Each of the two push-button air valves in a hand-held pump needs a sliding seal between stem and bore, so 60,000 a year. It keeps solvent vapour out of the housing.

The seal sits in a stem groove 3.1 mm in diameter and 1.3 mm wide, and goes on over a 4.6 mm diameter. The bore is a 4.8 mm moulding, greased, and its size will scatter from piece to piece. The stroke is 6 mm. Pressure reaches 0.3 bar, as suction in one valve and overpressure in the other. A finger works against the drag all day, so keep it low.

A solid ring squeezed in the bore would change its drag with every hundredth of a millimetre of scatter. A thin lip bends instead, so this seal is a short sleeve with one lip.

The sleeve is 3.0 mm inside, a slight stretch on the groove, and 4.0 mm outside. At 1.1 mm long it has 0.2 mm of end play. The lip rises to 5.34 mm in diameter and thins to 0.25 mm at its edge. In the 4.8 mm bore it folds back by 0.27 mm a side.

Silicone of 50 Shore A is soft enough to follow the bore and to stretch over the 4.6 mm diameter. It is compression moulded, with the parting at the lip's back, so that flash stays away from the sealing edge. Tightness at 0.3 bar in both directions is to be tested.

The part in FreeCAD (millimetres):

```python
"""Lip seal. Stretched into the stem's groove. Its thin lip folds back in the bore, and so takes up the mouldings' scatter with little drag."""

import FreeCAD as App
import Part
from FreeCAD import Vector

BORE_D = 4.8
SHANK_D = 3.1
RING_W = 1.3
LIP_SQUEEZE = 0.27


def turned(*profile):
    """A profile of (radius, height) about Z."""
    points = [Vector(r, 0, z) for r, z in profile]
    face = Part.Face(Part.makePolygon(points + points[:1]))
    return face.revolve(Vector(0, 0, 0), Vector(0, 0, 1), 360)


root, sleeve, crest, half = SHANK_D / 2 - 0.05, SHANK_D / 2 + 0.45, BORE_D / 2 + LIP_SQUEEZE, RING_W / 2 - 0.1
seal = turned((root, -half), (sleeve, -half), (crest, -0.25), (crest, 0), (sleeve, 0), (sleeve, half), (root, half))

result = seal
Part.show(result)
```
